This arm carries a rotor group at the front right of an aircraft, and is also that corner's foot. From a datum on the ground below the aircraft's mast, with x forward, y left and z up in mm, it enters a socket at about (478, −463, 330). The socket is bored 50 mm, 100 mm deep, and points outward along about (0.34, −0.86, −0.38). The arm must touch flat paving near (594, −857) and end upright at (785, −1486, 579), under the rotor joint. Steel sleeves welded round it, just outside the socket and at its top, carry the flanges that hold it. The rotors lift up to 1,430 N. A landing brings 47 J to the ground contact, on top of 0.93 kN of weight, and the belly has only 14 mm to sink. Two 11 mm cables and one of 5 mm run inside. Five are needed each year.

The landing decides this part. With the arm's stiffness estimated at 800 N/mm, 47 J and the weight give about 9.7 kN at the ground, and the arm yields 12 of the 14 mm. On a 412 mm lever that is 4.0 kN·m. At the socket's mouth the tube is ground to 49.8 mm over its 45 mm bore. That leaves a section modulus of 4,040 mm³, so it sees about 990 MPa.

Mild steel or aluminium would stay bent. 42CrMo4 tempered to 42 HRC usually yields near 1,200 MPa, so the arm can work as a spring. The margin is modest, and a drop test must confirm it.

One continuous tube, bent on a mandrel while annealed, dips from the socket to the paving and rises to the joint. All bends have a 110 mm radius, so one bending die serves. The 45 mm bore leaves room for the cables.

Heat treatment distorts the tube, so the socket end is ground to 49.8 mm afterwards. The sleeves and their flanges must be welded on, with preheat, before the tube is hardened: a later weld would soften it close to where the landing bends it hardest.

CAD program (CadQuery, mm):

```python
"""Front right arm."""

from math import acos, cos, pi, sin, sqrt, tan
import cadquery as cq

TAIL_X, NOSE_X = -1090, 1010
CABIN_ROWS = [(305, 495, 562), (500, 780, 756), (580, 790, 890), (605, 680, 944), (550, 600, 844), (420, 504, 596), (235, 340, 310)]
WIDEST_LINE = (1207, 694, 727)  # its height at tail, middle and nose
FULL_ABOVE, FULL_BELOW = (3.5, 2.7, 3.0), (3.6, 2.75, 2.1)  # 2 is an ellipse, 4 a rounded square
ARM_D = 50
ARM_BEND = 110
ARM_WALLS = {"front": 2.5, "rear": 2}  # the front arms are also the springs that the craft lands on
ROOTS = {"front": (478, 330), "rear": (-515, 1165)}  # x and z at which the arms leave the skin
PIVOTS = {"front": (785, 1486, 648), "rear": (-803, 1500, 1930)}
ARM_STUB = {"front": 175, "rear": 150}
ARM_KNEE_Z = {"front": 405, "rear": 1667}
ELBOW = (586, 835)  # x and y of the lowest bend's corner, before rounding
SOCKET_DEPTH = 100
SPIGOT_D = 49.8
DISH_Z = -68
X, Y, Z = cq.Vector(1, 0, 0), cq.Vector(0, 1, 0), cq.Vector(0, 0, 1)


def handed(v, side):
    return cq.Vector(v.x, v.y * side, v.z)


def rounded(corners, radius):
    """Points and headings of a line through corners: its start, three for each bend, and its end."""
    path = [(corners[0], (corners[1] - corners[0]).normalized())]
    for a, b, c in zip(corners, corners[1:], corners[2:]):
        u, v = (b - a).normalized(), (c - b).normalized()
        half = u.getAngle(v) / 2
        crown = b + (v - u).normalized() * (radius * (1 / cos(half) - 1))
        path += [(b - u * (radius * tan(half)), u), (crown, (u + v).normalized()), (b + v * (radius * tan(half)), v)]
    return path + [(corners[-1], (corners[-1] - corners[-2]).normalized())]


def along_cabin(values, t):
    tail, middle, nose = values
    return middle + (tail - nose) / 2 * cos(t) + ((tail + nose) / 2 - middle) * cos(t) ** 2


ROW_STEP = pi / (len(CABIN_ROWS) + 1)
ROW_WAVES = [[2 * ROW_STEP / pi * sum(size * sin(k * j * ROW_STEP) for j, size in enumerate(column, 1)) for k in range(1, len(column) + 1)]
             for column in zip(*CABIN_ROWS)]


def cabin_row(t):
    """The faired section at t, which runs from 0 at the tail to pi at the nose."""
    return [sum(size * sin(k * t) for k, size in enumerate(waves, 1)) for waves in ROW_WAVES]


def fullness(p):
    """Under 1 inside the cabin, 1 on its skin."""
    c = (TAIL_X + NOSE_X - 2 * p.x) / (NOSE_X - TAIL_X)
    if abs(c) >= 1:
        return 2
    t = acos(c)
    half, below, above = cabin_row(t)
    z = p.z - along_cabin(WIDEST_LINE, t)
    height, full = (above, along_cabin(FULL_ABOVE, t)) if z > 0 else (below, along_cabin(FULL_BELOW, t))
    return abs(p.y / half) ** full + abs(z / height) ** full


def skin_normal(p):
    return cq.Vector(*(fullness(p + d * 0.01) - fullness(p - d * 0.01) for d in (X, Y, Z))).normalized()


def reach_skin(inside, direction):
    """Where a line from inside the cabin meets the skin."""
    step = direction.normalized() * 1024
    for _ in range(24):
        inside, step = (inside + step if fullness(inside + step) < 1 else inside), step * 0.5
    return inside


def root_plane(end, side=1):
    """The plane of a socket's mouth, at the cabin's skin: z points out of the cabin."""
    point = reach_skin(cq.Vector(ROOTS[end][0], 0, ROOTS[end][1]), Y)
    normal = skin_normal(point)
    return cq.Plane(handed(point, side), xDir=handed(Y - normal * normal.y, side), normal=handed(normal, side))


def arm_corners(end, side=1):
    root, (x, y, z) = root_plane(end), PIVOTS[end]
    stub = [root.origin + root.zDir * (1 - SOCKET_DEPTH), root.origin + root.zDir * ARM_STUB[end]]
    knee = [cq.Vector(x, y, ARM_KNEE_Z[end]), cq.Vector(x, y, z + DISH_Z - 1)]
    corners = stub + knee
    if end == "front":
        corners = stub + [cq.Vector(*ELBOW, 0)] + knee
        for _ in range(12):  # the elbow is lowered until the tube lies on the ground
            (a, u), _, (b, v) = rounded(corners, ARM_BEND)[4:7]
            centre, axis = a + (v - u * u.dot(v)).normalized() * ARM_BEND, u.cross(v).normalized()
            corners[2] = corners[2] - Z * (centre.z - ARM_BEND * sqrt(1 - axis.z ** 2) - ARM_D / 2)
    return [handed(c, side) for c in corners]


def bent_line(points):
    """Straights and arcs through the points of a rounded line."""
    lines = [cq.Edge.makeLine(*points[:2])]
    for k in range(1, len(points) - 1, 3):
        lines += [cq.Edge.makeThreePointArc(*points[k:k + 3]), cq.Edge.makeLine(*points[k + 2:k + 4])]
    return cq.Wire.assembleEdges(lines)


end = "front"
side = -1

path = rounded(arm_corners(end, side), ARM_BEND)
tube = (
    cq.Workplane(cq.Plane(path[0][0], normal=path[0][1]))
    .circle(ARM_D / 2)
    .circle(ARM_D / 2 - ARM_WALLS[end])
    .sweep(bent_line([p for p, _ in path]), transition="transformed")
)
ring = (
    cq.Workplane(root_plane(end, side))
    .workplane(offset=-SOCKET_DEPTH)
    .circle((ARM_D + 2) / 2)
    .circle(SPIGOT_D / 2)
    .extrude(SOCKET_DEPTH)
)

result = tube.cut(ring)
```
